Two half shells of ABS, 4 mm thick, form a figure 1.2 m tall and meet edge to edge at its left and right sides. This part strengthens one half's edge from inside, and meets its twin on the other half, face to face at the parting plane. Measured from the figure's middle, the wall's inside lies about 245 mm out near the hem, 250 mm at 160 mm above the floor, 190 mm at 600 mm and 160 mm at 730 mm, then 220 to 230 mm from 850 mm up to the shoulder, with 5 mm more above about 1,050 mm, where a relief swells the wall; the exact curve comes from the shell's drawing. The halves must line up as they close, to within what filler and paint can hide. A guest's push of 55 N at 1,150 mm goes through the seam. 600 are needed a year.

The bare edges offer only 4 mm of width to cement. A flange 18 mm wide behind each edge gives over four times that, and stiffens the rim of a formed shell that would otherwise wander.

The curve is long and flat in one plane, so I have it routed from 6 mm ABS sheet, which cements to the shell as the same material. A laser would melt and char the edges, and its fumes would hold hydrogen cyanide. Its outer edge follows the wall from about 55 to 1,045 mm, and runs on to 1,165 mm without the relief's swell, which leaves a gap of up to 5 mm there; the inner edge is the same curve moved in by 18 mm. Near 750 mm the outer edge also stands about 4 mm off the front half's wall, because the back half curves in sooner and one shape serves both. On the back half it touches there only at its face away from the parting, and a wedge opens to 4 or 5 mm at the rim. Ordinary cement doesn't bridge such gaps, and left open they would leave the seam there with little more than its 4 mm edges. So I have all three filled with a gap-filling methacrylate adhesive as the rib goes in, of a grade that bridges 6 mm, and struck off level with the rim before it sets. The rib sits flush with the half's rim, so the two flanges touch when the shell closes. Three 3.1 mm holes, near 160, 620 and 1,000 mm and midway across the width, take 3 mm dowels that line up the halves. They are drilled after cutting, for a closer fit. One shape serves all four places, turned over.

The part in CadQuery (millimetres):

```python
"""Seam rib. A flange from hem to shoulder, cemented into a half flush with its rim; two meet at each seam, on three dowels. It is drawn lying flat: x runs outward from the figure's middle, y upward from the floor, and z through the thickness."""

import math
import cadquery as cq

FRONT, BACK = -1, 1
WALL = 4
SEAM = 0.09  # half the cement line between front and back
DRAFT = 3  # of the flanks on their raised tools
FLANK = 10  # the forearms run back into the skirt at this draft
HOLLOW_R = 8  # between arms and trunk
HEM, COLLAR_TOP, NECK_R = 22, 1236, 57
TRUNK = [
    (0, 226, 226, 256, 2.25, 3), (HEM, 237, 236, 262, 2.25, 3), (70, 250, 246, 267, 2.2, 3), (160, 254, 249, 263, 2.2, 3),
    (210, 252, 247, 256, 2.2, 3), (267, 248, 243, 246, 2.2, 3), (450, 226, 217, 210, 2.15, 2.8), (600, 195, 181, 172, 2.15, 2.7), (730, 162, 146, 135, 2.15, 2.5),
    (820, 138, 124, 110, 2.2, 2.3), (885, 126, 108, 98, 2.4, 2.4), (930, 130, 114, 98, 2.4, 2.5), (1000, 141, 128, 102, 2.4, 2.6),
    (1050, 148, 127, 104, 2.5, 2.6), (1090, 152, 118, 103, 2.7, 2.7), (1150, 157, 92, 92, 2.9, 2.8), (1180, 160, 72, 74, 2.8, 2.8),
    (1196, 150, 61, 63, 2.4, 2.4), (1203, 116, 59, 60, 2.1, 2.1), (1211, 72, 58, 58, 2.1, 2.1), (1220, NECK_R, NECK_R, NECK_R, 2.1, 2.1),
    (1270, NECK_R, NECK_R, NECK_R, 2.1, 2.1)]
ARM = [
    (612, 0, 10, 160, 0), (634, 12, 38, 190, 0), (660, 34, 50, 193, 0), (700, 66, 55, 177, 10), (745, 100, 56, 154, 22),
    (800, 136, 56, 112, 30), (852, 168, 55, 70, 42), (910, 173, 53, 56, 50), (1020, 175, 52, 56, 56), (1110, 180, 55, 58, 58),
    (1158, 175, 52, 53, 53), (1181, 163, 44, 38, 38), (1193, 136, 32, 14, 14)]
STATIONS = [(0, 12), (110, 24), (220, 13), (560, 13), (600, 7), (1060, 8), (1130, 9), (1180, 5), (1197, 1.6), (1209, 1.8), (1222, 3), (1270, 8)]  # z, step to the next section
SCREEN_SEAT = (FRONT, 1121, 97, 25, 110, 68)
MIC_SEAT = (FRONT, 805, 123, 14, 44, 48)
PANEL_SEAT = (BACK, 415, 196, 13, 148, 164)
STOP_SEAT = (BACK, 700, 140, 16, 56, 52)
VENT_SEAT = (BACK, 1055, 82, 0, 110, 100)


def bisect(values, x):
    """How many of the rising values are at or below x."""
    low, high = 0, len(values)
    while low < high:
        mid = (low + high) // 2
        if x < values[mid]:
            high = mid
        else:
            low = mid + 1
    return low


def between(rows, z):
    """The sizes at height z, on smooth curves through the rows that never overshoot them."""
    k = min(max(bisect([r[0] for r in rows], z) - 1, 0), len(rows) - 2)
    rate = lambda i, c: (rows[i + 1][c] - rows[i][c]) / (rows[i + 1][0] - rows[i][0])

    def slope(i, c):
        p, q = rate(max(i - 1, 0), c), rate(min(i, len(rows) - 2), c)
        return 2 * p * q / (p + q) if p * q > 0 else 0

    h = rows[k + 1][0] - rows[k][0]
    t = min((z - rows[k][0]) / h, 1)
    return [(1 + 2 * t) * (1 - t) ** 2 * rows[k][c] + t * (1 - t) ** 2 * h * slope(k, c) + t * t * (3 - 2 * t) * rows[k + 1][c] + t * t * (t - 1) * h * slope(k + 1, c) for c in range(1, len(rows[0]))]


def tan(degrees):
    return math.tan(math.radians(degrees))


def eased(points):
    """Blends the corners of a run of points."""
    return [points[0], *((a + b * 2 + c) * 0.25 for a, b, c in zip(points, points[1:], points[2:])), points[-1]]


def finer(points):
    return eased([q for a, b in zip(points, points[1:]) for q in (a, (a + b) * 0.5)] + [points[-1]])


def trunk_at(z, side):
    """The trunk's half width at z, and its depth as a function of x."""
    half, *sizes = between(TRUNK, z)
    deep, full = sizes[side == BACK::2]
    return half, lambda x: deep * max(1 - (abs(x) / half) ** full, 0) ** (1 / full)


def figure_at(z, side):
    """The figure's half width at z, and its depth as a function of x: trunk and arms, less the flat seats."""
    half, trunk = trunk_at(z, side)
    edge, arm = half, lambda x: 0
    if ARM[0][0] < z < ARM[-1][0]:
        mid, wide, fore, aft = between(ARM, z)
        edge = max(half, mid + wide + max(fore - wide, 0) * tan(FLANK))
        crest, wide = (fore, wide) if side == FRONT else (aft, edge - mid if edge > half else wide)
        arm = lambda x: crest - min(crest, wide) * (1 - math.sqrt(max(1 - ((x - mid) / wide) ** 2, 0))) - max(abs(x - mid) - wide, 0) / tan(FLANK)
    seats = lambda x: [deep - (z - at) * tan(lean) + 0.7 * math.hypot(max(x - w, 0), max(abs(z - at) - h, 0)) for on, at, deep, lean, w, h in (SCREEN_SEAT, MIC_SEAT, PANEL_SEAT, STOP_SEAT, VENT_SEAT) if on == side]
    return edge, lambda x: max(min(trunk(x), *seats(abs(x))), arm(abs(x)), 0)


def filled(line):
    """The line (x, depth) with its hollows filled as by a rolling ball."""
    xs = [x for x, _ in line]
    reach = [[(k, math.sqrt(max(HOLLOW_R ** 2 - (xs[k] - x) ** 2, 0))) for k in range(bisect(xs, x - HOLLOW_R), bisect(xs, x + HOLLOW_R))] for x in xs]
    centres = [max(line[k][1] + h for k, h in near) for near in reach]
    return [(x, min(centres[k] - h for k, h in near) if x < xs[-1] - 3 * HOLLOW_R else deep) for (x, deep), near in zip(line, reach)]


def section_at(z, side, count=30):
    """Points round the front or back of the figure at z."""
    edge, depth = figure_at(z, side)
    line = filled([(x, depth(x)) for x in (edge * math.sin(math.pi * k / 600) for k in range(300))]) + [(edge, 0)]
    run, points = [0], []
    for a, b in zip(line, line[1:]):
        run.append(run[-1] + math.dist(a, b))
    for k in range(count):
        s = run[-1] * k / count
        i = bisect(run, s) - 1
        x, deep = (a + (b - a) * (s - run[i]) / (run[i + 1] - run[i]) for a, b in zip(line[i], line[i + 1]))
        points.append(cq.Vector(x * (1 - tan(DRAFT) * deep / edge), side * deep, z))
    points.append(cq.Vector(edge, 0, z))
    return [cq.Vector(-p.x, p.y, z) for p in points[:0:-1]] + points


def sections(side):
    """The figure's sections from hem to neck, blended, and carried on past the parting for the forming tool."""
    heights = [STATIONS[0][0]]
    while heights[-1] < COLLAR_TOP + 16:
        heights.append(heights[-1] + between(STATIONS, heights[-1])[0])
    rows = zip(*(eased(eased(column)) for column in zip(*(eased(section_at(z, side)) for z in heights))))
    past = lambda p, q: [p + cq.Vector(math.copysign(k * tan(2 * DRAFT), p.x), -side * k, 0) for k in ((p - q).Length, 15, 26)]
    return [[*past(r[0], r[1])[::-1], *r, *past(r[-1], r[-2])] for r in rows]


def lifted(rows, side, height):
    """The rows moved outward, square to their surface, by height(point)."""
    near = lambda run, k: (run[max(k - 1, 0)], run[min(k + 1, len(run) - 1)])
    out = []
    for i, row in enumerate(rows):
        below, above = near(rows, i)
        out.append([p - (near(row, j)[1] - near(row, j)[0]).cross(above[j] - below[j]).normalized() * (height(p) * side) for j, p in enumerate(row)])
    return out


GLUE = 0.06  # cement line between rib and wall; gap-filling adhesive where the wall stands further off
RIB_T, RIB_W, RIB_FROM, RIB_TO, RIB_PINS = 6, 18, 55, 1165, (160, 620, 1000)
DOWEL_HOLE = 3.1


def seam_line():
    """The inside of the wall, one rib's thickness from the seam, as (x, z)."""
    def reach(side):
        for row in lifted(sections(side), side, lambda p: -WALL - GLUE):
            row = finer(finer(finer(row[-10:])))
            a, b = next((a, b) for a, b in zip(row[::-1], row[-2::-1]) if side * b.y > RIB_T + SEAM)
            yield a + (b - a) * ((side * (RIB_T + SEAM) - a.y) / (b.y - a.y))

    return [(min(f.x, b.x), f.z if f.x < b.x else b.z) for f, b in zip(reach(FRONT), reach(BACK)) if RIB_FROM < f.z < RIB_TO]


def rib_pins(line):
    return [(round(x - RIB_W / 2), round(z)) for x, z in (min(line, key=lambda p: abs(p[1] - high)) for high in RIB_PINS)]


edge = seam_line()
inner = [(x - RIB_W, z) for x, z in edge]
inner = [*inner[:-3:4], inner[-1]]

result = (
    cq.Workplane("XY")
    .moveTo(*edge[0])
    .spline(edge[1:], includeCurrent=True)
    .lineTo(*inner[-1])
    .spline(inner[-2::-1], includeCurrent=True)
    .close()
    .pushPoints(rib_pins(edge))
    .circle(DOWEL_HOLE / 2)
    .extrude(RIB_T)
)
```
